- Joins a servo motor to a strain wave reducer, and both to a robot's elbow casting.
- Datum: the reducer's mounting face, z = 0; its output looks to +z, and +y is up when the forearm is level.
- Reducer: Ø80, centring bore 34, screwed from its own side by twelve M3 on 74.
- Casting: bore 82, rear face at z = −8 and Ø101, six M4 threads on 91, one of them on +x. Its rib runs back under the adapter and the motor, from x = 4 toward −x, and bars the way to the rim from below there.
- Motor: pilot 50 × 3, four M5 on 70; its face may lie at z = −15 to −25.
- A Ø18 hub on the motor's shaft turns inside. Grease must not reach the motor; the seal is 18 × 28 × 5.
- The hub's M4 set screw, 7.5 in front of the motor's face, must be reached with all in place.
- Torque 43 N m at peak. 200 a year.

Four fits share one axis, so this is turned work, from a 6061 slug, with the holes drilled afterwards from both sides.

A disc of Ø100 by 12 lies on the casting's rear face, and an 8 mm spigot centres it in the 82 bore. The motor's face comes to z = −20. That depth gives the M5 threads 10.5 and the reducer's M3 threads 9 from the other side, where they lie between each other.

The seal sits at the reducer's end, so the space behind it stays dry. A 4.5 mm hole runs in from the rim to the set screw. It points down, 15° off the vertical to miss the casting's rib, and so also drains grease that passes the seal while the forearm is near level. With the forearm pointing up the motor is lowest, and the seal alone keeps grease from it. The 43 N m puts only about 100 N on each M3, so the torque sets nothing here.

The model, in FreeCAD:

```python
"""J4 motor adapter."""

import math

import FreeCAD as App
import Part
from FreeCAD import Vector

PITCH = {3: 0.5, 5: 0.8}
CLEAR = {4: 4.5}
SLIP = 0.04  # a spigot is this much under its seat
LEAD = 0.5  # lead-in chamfer

# AC servo
MOTOR_PILOT = 50
MOTOR_PCD = 70
MOTOR_SCREW = 5
MOTOR_PILOT_L = 3

# Hat-type strain wave unit. Its mounting face is z = 0, and the output looks to +z.
WAVE_PCD = 74
WAVE_COUNT = 12
WAVE_SCREW = 3
WAVE_PILOT = 34
WAVE_HUB = 18
WAVE_SEAL = (28, 5)  # outside and width of the lip seal on the hub
HUB_SET_Z = 7.5
HUB_SET_ANGLE = 105
HUB_SET_SCREW = (4, 4)
WAVE_PILOT_L = 2

LUG_S = (48, 95)
LUG_R = 50
LUG_BORE = 82
J4_S, J4_ADAPTER_T, J4_ADAPTER_PCD = 56, 12, 91
UP = Vector(0, 0, 1)
DOWN = Vector(0, 0, -1)


def spaced(count, first=0):
    return [first + 360 * k / count for k in range(count)]


def polar(r, angle, z=0):
    a = math.radians(angle)
    return Vector(r * math.cos(a), r * math.sin(a), z)


def ring(z, pcd, angles):
    return [polar(pcd / 2, a, z) for a in angles]


def clearance(places, screw, depth, inward):
    return [Part.makeCylinder(CLEAR[screw] / 2, depth, p, inward) for p in places]


def tapped(places, screw, depth, inward):
    """Threads at their full diameter, each with its tap drill two pitches deeper."""
    pitch = PITCH[screw]
    drill = round(screw - pitch + 0.001, 1)
    holes = []
    for p in places:
        holes.append(Part.makeCylinder(screw / 2, depth, p, inward))
        holes.append(Part.makeCylinder(drill / 2, depth + 2 * pitch, p, inward))
    return holes


def broken(outline):
    """An outline of (r, z) corners; a third number chamfers that corner."""
    points = []
    for before, here, after in zip(outline[-1:] + outline[:-1], outline, outline[1:] + outline[:1]):
        size = here[2] if len(here) > 2 else 0
        for other in (before, after) if size else (after,):
            share = size / math.dist(here[:2], other[:2])
            points.append((here[0] + (other[0] - here[0]) * share, here[1] + (other[1] - here[1]) * share))
    return points


def turned(outline):
    """Revolves an (r, z) outline about z."""
    points = [Vector(r, 0, z) for r, z in broken(outline)]
    section = Part.Face(Part.makePolygon(points + points[:1]))
    return section.revolve(Vector(0, 0, 0), UP, 360)


def key_access(motor_z, outside):
    """Through an adapter of that radius, to the set screw of the wave generator. It points 15 degrees off -y, which is down when the forearm is level, and so drains the room behind the seal."""
    angle = HUB_SET_ANGLE + 180
    start = outside + 1  # clear of the round flank
    return clearance([polar(start, angle, motor_z + HUB_SET_Z)], HUB_SET_SCREW[0], start - WAVE_HUB / 2, polar(-1, angle))


J4_SPIGOT = J4_S - LUG_S[0]
J4_MOTOR_Z = -J4_SPIGOT - J4_ADAPTER_T

land, (seal_d, seal_w) = WAVE_HUB / 2 + 1.5, WAVE_SEAL
pilot = WAVE_PILOT / 2 - SLIP / 2
spigot = LUG_BORE / 2 - SLIP / 2

# Outline of the plate between the motor and the strain wave unit
J4_ADAPTER = [
    (land, J4_MOTOR_Z + MOTOR_PILOT_L + 0.5),
    (MOTOR_PILOT / 2, J4_MOTOR_Z + MOTOR_PILOT_L + 0.5),
    (MOTOR_PILOT / 2, J4_MOTOR_Z, LEAD),
    (LUG_R, J4_MOTOR_Z, 1),
    (LUG_R, -J4_SPIGOT),
    (spigot, -J4_SPIGOT),
    (spigot, 0, LEAD),
    (pilot, 0),
    (pilot, WAVE_PILOT_L, 0.3),
    (seal_d / 2, WAVE_PILOT_L, 0.3),
    (seal_d / 2, WAVE_PILOT_L - seal_w),
    (land, WAVE_PILOT_L - seal_w),
]
J4_ADAPTER_MOTOR = tapped(ring(J4_MOTOR_Z, MOTOR_PCD, spaced(4, 45)), MOTOR_SCREW, 10.5, UP)
J4_ADAPTER_RING = tapped(ring(0, WAVE_PCD, spaced(WAVE_COUNT)), WAVE_SCREW, 9, DOWN)
J4_ADAPTER_SCREWS = clearance(ring(J4_MOTOR_Z, J4_ADAPTER_PCD, spaced(6)), 4, J4_ADAPTER_T, UP)
J4_ACCESS = key_access(J4_MOTOR_Z, LUG_R)

adapter = turned(J4_ADAPTER)
adapter = adapter.cut(J4_ADAPTER_MOTOR + J4_ADAPTER_RING + J4_ADAPTER_SCREWS + J4_ACCESS)

result = adapter
Part.show(result)
```
